Laboratory staff close a small quartz sample cell with this part, and open it again by hand many times.

What it must do, with depths from the cell's flat top:

- Seal in a polished 9.00 mm bore. The mouth is 10 mm across and narrows at 20 degrees to the axis; the bore is straight from 1.9 mm down to 18.9 mm.
- Stop at a repeatable depth on the top face, which is 12.5 mm square with 0.4 mm bevels.
- Stay inside that square, and rise no more than 7 mm above the top.
- Go in and come out with 50 N or less.
- Hold against 0.9 bar at 60 °C, a 6 N push.
- Press gently: the glass is only 1.75 mm thick beside the bore.
- Withstand water, ethanol and their vapour from 4 to 60 °C.

We need 3,000 a year, at a cost of about one euro each.

LDPE is soft, resists ethanol and moulds cheaply. The 8 mm plug enters the bore freely. It is hollow, with a wall of about 0.6 mm that springs inward, so small moulding errors change the grip less than on a solid plug.

Three round ribs, 1.5 mm apart, do the sealing. They are drawn 9.15, 9.18 and 9.15 mm across; the middle one is fuller because its neighbours spring the wall in under it. The upper two form in split jaws and should come out 0.05 mm smaller. The lowest is the main seal and forms in an unsplit cavity, so no seam crosses it. The top rib sits 2.5 mm down, in the straight bore.

Estimates still to be tested are 35 N to break away, and 11 N of grip at 60 °C. Long hot use relaxes the plastic.

The 12 mm flange stops the travel. Alone, it is too thin to pull by hand. At a friction of 0.5, a straight pull of 35 N takes a 35 N pinch from each side, on a rim only 1.5 mm high and 0.25 mm inside the cell's sides. Flutes don't help there: they give grip for turning only, as they run along the pull.

So the head is 6.5 mm high: above the flange, a waist 10 mm across and 3.5 mm high, then a 12 mm lip 1.5 mm thick for the fingers to pull under. The lip stands out 1 mm all round, and its underside takes the pull, 17.5 N from each side, without relying on friction. The split jaws form the waist too, and with it the flange's rim, which is plain: jaws that open sideways would catch in flutes. The 40 flutes are on the lip's rim, which forms above the jaws and draws along the axis. They have 0.5 degrees of draft, and so has the recess.

The part in CadQuery (millimetres):

```python
"""Stopper. Hollow plug with sealing ribs, a plain flange and a serrated lip; z = 0 is the flange's underside."""

from math import radians, sin, tan
import cadquery as cq

SEAT_D = 9  # the cell's polished bore
FLANGE_D = 12
FLANGE_H = 1.5
WAIST_D = 10  # lets the fingers in under the lip
WAIST_H = 3.5
LIP_D = 12
LIP_H = 1.5
LIP_Z = FLANGE_H + WAIST_H  # the mould's jaws end here
HEAD_H = LIP_Z + LIP_H
FLUTES = 40
FLUTE_R = 0.3
FLUTE_DEPTH = 0.2
PLUG_D = 8
PLUG_L = 7.2
NOSE_R = 0.5
RIB_SQUEEZES = [0.15, 0.18, 0.15]  # over the seat's diameter, top to bottom
RIB_R = 0.5  # each rib is a round bead that springs the hollow wall inward
RIB_FLANK = 30  # to the radius
RIB_FIRST = 2.5  # below the flange
RIB_PITCH = 1.5
RIBS = [(RIB_FIRST + i * RIB_PITCH, squeeze) for i, squeeze in enumerate(RIB_SQUEEZES)]
ROOT_R = 0.2
NECK_R = 0.4  # under the flange
PLUG_WALL = 0.6  # wall and floor
RECESS_D = PLUG_D - 2 * PLUG_WALL
RECESS_CHAMFER = 0.6
EDGE_R = 0.2
DRAFT = 0.5

slope = tan(radians(DRAFT))
floor_z = PLUG_WALL - PLUG_L


def revolved(corners):
    """Solid of revolution about z from (radius, z, corner radius) points."""
    points = [(x, z) for x, z, _ in corners]
    sketch = cq.Sketch().polygon(points + points[:1])
    for x, z, r in corners:
        if r:
            sketch = sketch.reset().vertices(cq.selectors.NearestToPointSelector((x, z, 0))).fillet(r)
    return cq.Workplane("XZ").placeSketch(sketch.reset()).revolve(360, (0, 0, 0), (0, 1, 0))


# plug, ribs and head
section = [(0, -PLUG_L, 0), (PLUG_D / 2, -PLUG_L, NOSE_R)]
for depth, squeeze in reversed(RIBS):
    apex = (SEAT_D + squeeze) / 2 - RIB_R + RIB_R / sin(radians(RIB_FLANK))
    foot = (apex - PLUG_D / 2) * tan(radians(RIB_FLANK))
    lower_root_r = 0 if depth == RIBS[-1][0] else ROOT_R  # the lowest root is sharp
    section += [
        (PLUG_D / 2, -depth - foot, lower_root_r),
        (apex, -depth, RIB_R),
        (PLUG_D / 2, foot - depth, ROOT_R),
    ]
section += [
    (PLUG_D / 2, 0, NECK_R),
    (FLANGE_D / 2, 0, 0),
    (FLANGE_D / 2, FLANGE_H, EDGE_R),
    (WAIST_D / 2, FLANGE_H, ROOT_R),
    (WAIST_D / 2, LIP_Z, ROOT_R),
    (LIP_D / 2, LIP_Z, 0),
    (LIP_D / 2 - LIP_H * slope, HEAD_H, EDGE_R),
    (0, HEAD_H, 0),
]
stopper = revolved(section)

# recess, which lets the wall spring; it runs up through the head
recess_top_r = RECESS_D / 2 + (HEAD_H - RECESS_CHAMFER) * slope
recess = revolved([
    (0, floor_z, 0),
    (RECESS_D / 2 + floor_z * slope, floor_z, NOSE_R),
    (recess_top_r, HEAD_H - RECESS_CHAMFER, 0),
    (recess_top_r + RECESS_CHAMFER, HEAD_H, 0),
    (0, HEAD_H, 0),
])
stopper = stopper.cut(recess)

# serration, on the lip only
flute = cq.Solid.makeCone(FLUTE_R, FLUTE_R + LIP_H * slope, LIP_H, cq.Vector(0, 0, LIP_Z))
flutes = (
    cq.Workplane("XY")
    .polarArray(LIP_D / 2 - FLUTE_DEPTH + FLUTE_R, 180 / FLUTES, 360, FLUTES)
    .eachpoint(lambda loc: flute.moved(loc))
)

result = stopper.cut(flutes)
```
